One side of a rising belt conveyor is a single upright plate. The endless belt and its rollers hang on one face, and the lift's carriage is screwed to the other. Origin: the lift's middle, at the underside of the cover plate, which takes M5 screws into the top edge at x ±70, 7 mm in from the face toward the belt.
- End rollers: M6 screws at (±107, -7.2).
- Belt support: M6 at (±52, -7.2), screwed in from the belt side.
- Carriage: M6 at (±34, -22), 5 mm dowels at (±22, -22).
- Tension roller: M6 screw at x 0, adjustable from z -50 to -60.
- Drive pulley at (-55, -116) in a bearing 25 x 37 x 7, entered from the belt side; its shaft passes through.

Line rails leave 245 mm in x. The plate carries up to 200 N of pallet and 90 N of belt pull, and it is lifted at each transfer, so keep it light. 200 a year.

The belt must slip on from the open side, so everything is cantilevered from this plate and it has to be stiff: 12 mm of 6061 aluminium. That also gives a 7 mm bearing seat with 5 mm behind it, where a 33 mm hole passes the shaft and leaves a 2 mm shoulder.

The outline is cut by laser, then seats and threads are milled and tapped. A shallow bar, 238 mm long, carries the end rollers and leaves 3.5 mm to each rail. From its middle an arm reaches down to the pulley. A window in the arm takes out weight.

Carriage screws are sunk 6.5 mm, so that their heads lie below the face. Two dowel holes fix the plate's position, so the screws only clamp. The tension roller has a 6.6 mm slot with 10 mm of travel. End roller holes are a close 6.2 mm, because their screws locate the axles.

CAD program (build123d, mm):

```python
"""Lift cheek near. The face toward the belt lies on z = 0; y points up, and the top edge, under the cover plate, lies on y = -27"""

from build123d import *

TRACK = 320
RAIL_W = 45
RAIL_Y = (TRACK + 15 - RAIL_W) / 2
STROKE = 21
BELT_BACK = 0.58
BELT_LAND = 0.42
TOOTH_H = 1.2
BELT_T = BELT_BACK + BELT_LAND + TOOTH_H
CHANNEL = 32  # room for the belt and its rollers beside the plate
LIFT_BEARING = (25, 37, 7)
SMALL_R = 11
AXLE_HOLE = 6.2
TIGHT, SLIDING = 0.02, 0.02  # N7 seat of the bearing's outer ring, F8 holes for the dowels
LIFT_SEAT = LIFT_BEARING[1] - TIGHT
SINK_D = 11
LIFT_Z = -STROKE  # top of its belts
END_X, END_Z = 107, LIFT_Z - BELT_T - SMALL_R
LIFT_SHAFT, TENSION, TENSION_ADJUST = (-55, -143), (0, -82), 10
LIFT_CHEEK_T, LIFT_HALF, LIFT_BAR, LIFT_BOSS, LIFT_HOLE = 12, 119, -57, 26, 33
LIFT_CHEEK_Y = RAIL_Y - CHANNEL / 2  # its outer face
PLATE_UNDER = -27
PLATE_SCREW_X = 70
PLATE_SCREW_Y = 122
PLATE_TAP = 13.5
BED_SCREW_X = 52
CARRIAGE_T = 12
CARRIAGE_Z = -55
CARRIAGE_SCREW_X = 34
CARRIAGE_ARM = 44
CHEEK_PIN_X = 22
CHEEK_PIN_D = 5
CLEAR = {4: 4.5, 5: 5.5, 6: 6.6, 8: 9}
THREAD = {4: 0.7, 5: 0.8, 6: 1, 8: 1.25}
DOWN = (Align.CENTER, Align.CENTER, Align.MAX)
BOTH = (-1, 1)


def half_section(points):
    """The half section (radius, z) of a round piece."""
    with BuildSketch(Plane.XZ) as section:
        Polygon(*points, align=None)
    return section.sketch


def rounded(points):
    """An outline through corners (x, y) or (x, y, radius)."""
    with BuildSketch() as outline:
        Polygon(*[p[:2] for p in points], align=None)
        for x, y, radius in [p for p in points if len(p) == 3]:
            fillet(outline.vertices().sort_by_distance((x, y, 0))[0], radius)
    return outline.sketch


def upright_slot(travel, width):
    with BuildSketch() as slot:
        SlotCenterToCenter(travel, width, rotation=90)
    return slot.sketch


def drilled(d, depth):
    """The room of a blind hole below z = 0, with the drill's point."""
    with BuildPart() as hole:
        revolve(half_section([(0, 0), (d / 2, 0), (d / 2, -depth), (0, -depth - 0.3 * d)]), Axis.Z)
    return hole.part


def tap_drill_depth(d, depth):
    return depth + 1.6 * THREAD[d]


def tapped(d, depth):
    """The room of a blind thread below z = 0, with its tap drill."""
    with BuildPart() as hole:
        add(drilled(d - THREAD[d], tap_drill_depth(d, depth)))
        Cylinder(d / 2, depth, align=DOWN)
    return hole.part


def facing(point, way):
    """A place whose z axis points along way."""
    return Plane(origin=point, z_dir=way).location


END_ROLLERS, BED_SCREWS = [(s * END_X, END_Z) for s in BOTH], [(s * BED_SCREW_X, END_Z) for s in BOTH]
CARRIAGE_SCREWS = [(s * CARRIAGE_SCREW_X, CARRIAGE_Z + CARRIAGE_T / 2) for s in BOTH]
CHEEK_PINS, CHEEK_PIN_HOLE = [(s * CHEEK_PIN_X, CARRIAGE_Z + CARRIAGE_T / 2) for s in BOTH], CHEEK_PIN_D + SLIDING
CARRIAGE_SINK = 6.5


def lift_cheek_outline():
    x, z = LIFT_SHAFT
    with BuildSketch() as outline:
        add(rounded([(LIFT_HALF, PLATE_UNDER), (-LIFT_HALF, PLATE_UNDER), (-LIFT_HALF, END_Z - 11, 4), (x - LIFT_BOSS, LIFT_BAR, 8), (x - LIFT_BOSS, z - LIFT_BOSS, LIFT_BOSS - 1), (x + 15, z - LIFT_BOSS, LIFT_BOSS - 1),
                     (CARRIAGE_ARM, LIFT_BAR, 8), (LIFT_HALF, END_Z - 11, 4)]))
        add(rounded([(x - 14, LIFT_BAR - 3, 7), (x - 14, z + 29, 7), (x + 31, z + 29, 7), (x + 41, LIFT_BAR - 3, 7)]), mode=Mode.SUBTRACT)
        with Locations(LIFT_SHAFT):
            Circle(LIFT_HOLE / 2, mode=Mode.SUBTRACT)
    return outline.sketch


with BuildPart() as cheek:
    extrude(lift_cheek_outline(), -LIFT_CHEEK_T)
    with Locations(LIFT_SHAFT):
        Cylinder(LIFT_SEAT / 2, LIFT_BEARING[2], align=DOWN, mode=Mode.SUBTRACT)
        Cone(LIFT_SEAT / 2, LIFT_SEAT / 2 + 0.5, 0.5, align=DOWN, mode=Mode.SUBTRACT)
    with Locations(*END_ROLLERS):
        Hole(AXLE_HOLE / 2)
    with Locations(*CHEEK_PINS):
        Hole(CHEEK_PIN_HOLE / 2)
    with Locations(*BED_SCREWS):
        Hole(3)  # M6
    with Locations(*CARRIAGE_SCREWS):
        CounterBoreHole(CLEAR[6] / 2, SINK_D / 2, CARRIAGE_SINK)
    extrude(Pos(TENSION) * upright_slot(TENSION_ADJUST, CLEAR[6]), -LIFT_CHEEK_T, mode=Mode.SUBTRACT)
    with Locations(*[facing((s * PLATE_SCREW_X, PLATE_UNDER, PLATE_SCREW_Y - LIFT_CHEEK_Y), (0, 1, 0)) for s in BOTH]):
        add(tapped(5, PLATE_TAP), mode=Mode.SUBTRACT)

result = cheek.part
```
